Fingers that hold a washing brush must not touch the sprung end of its valve, so a hood closes the space between the grip and the brush head while the valve's lever stays free. Heights are from the grip's upper rim, which is 38 mm across outside and has a 34 mm mouth with a shallow snap groove 2.6 mm down; an M16 neck runs up the middle, and the brush head's underside is at 34 mm. At 14 mm the valve's axis crosses: on one side a 26 mm disc turns, on the other a 15.5 mm clip and a tail reach 17 mm out, and square to both a boss for a 2.9 mm tapping screw ends 14.9 mm from the middle. The hood goes on from above, after the lever and its spring but before the brush head; it is wetted by cleaner, and 2,000 are needed a year.

The hood has to pass over a lever and a spring that are already fitted. Both of its openings are therefore arches, open at the bottom: one 27 mm wide for the disc, the other 17 mm for the clip. The second is closed on the outside by a bulge that leaves about 1 mm beyond the tail.

It is injection-moulded in PP, which takes the wet and lets the snap bead strip out of the mould. The bead stands out only 0.25 mm and clicks into the grip's groove. A 34 mm spigot centres the hood in the mouth.

The snap alone would let the hood turn or pull off, so a screw through a 3.2 mm hole in its side fixes it to the boss. The hood stands 33.7 mm above the grip's rim and stays 0.3 mm below the brush head, which can thus be screwed home on its own seat.

The model, in OpenSCAD:

```openscad
// Brush hood.

$fn = 96;
eps = 0.01;

BARREL_H = 36;
LEVER_R = 13;
SPRING_D = 15;
GRIP_R = 19;
GRIP_H = 40;
GRIP_SEAT = 18;
BEAD = 0.25;
HEAD_Z = 56;
HEAD_THREAD = 16;
HOOD_H = GRIP_SEAT + HEAD_Z - GRIP_H - 0.3;
PLUG_IN_HOOD = GRIP_SEAT + BARREL_H - GRIP_H;
HOOD_OUTSIDE = [[GRIP_R, 0], [GRIP_R - 2, HOOD_H - 2], [GRIP_R - 3.5, HOOD_H]];
HOOD_HOLE = 3.2;

// A round body from its (r, z) outline.
module turned(outline) {
    rotate_extrude() polygon(outline);
}

// Round the plug's axis and open downward, on the hood's lever side (1) or its tail side (-1).
module arch(r, side) {
    bottom = -4 - eps;
    top = PLUG_IN_HOOD + r;
    rotate([0, 0, side > 0 ? 0 : 180])
        translate([0, -5, 0])
            rotate([90, 0, 0])
                linear_extrude(GRIP_R)
                    hull() {
                        offset(r = r - 2) offset(delta = 2 - r)
                            polygon([[-r, bottom], [r, bottom], [r - 0.5, top], [0.5 - r, top]]);
                        // the bottom corners stay sharp
                        polygon([[-r, bottom], [r, bottom], [0, PLUG_IN_HOOD]]);
                    }
}

module tail_room() {
    intersection() {
        arch(SPRING_D / 2 + 1.3, -1);
        turned([[0, -4 - eps], [18.3, -4 - eps], [17.7, 30], [0, 30]]);
    }
}

module hood_moulding() {
    mouth = GRIP_R - 2;  // the grip's mouth
    neck = HEAD_THREAD / 2 + 0.3;
    difference() {
        union() {
            turned(concat(
                [[15.2, -4], [mouth - 0.2, -4], [mouth + BEAD, -2.6], [mouth, -2], [mouth, -1], [mouth + 0.4, 0]],
                HOOD_OUTSIDE,
                [[neck, HOOD_H], [neck, HOOD_H - 2], [14.8, HOOD_H - 2]]
            ));
            // keeps fingers off the plug's tail
            intersection() {
                arch(SPRING_D / 2 + 3, -1);
                turned([[16, 0], [19.9, 0], [19.3, 30], [16, 30]]);
            }
        }
        arch(LEVER_R + 1, 1);
        tail_room();
    }
}

difference() {
    hood_moulding();
    translate([0, 0, PLUG_IN_HOOD])
        rotate([0, -90, 0])
            cylinder(h = GRIP_R, r = HOOD_HOLE / 2);
}
```
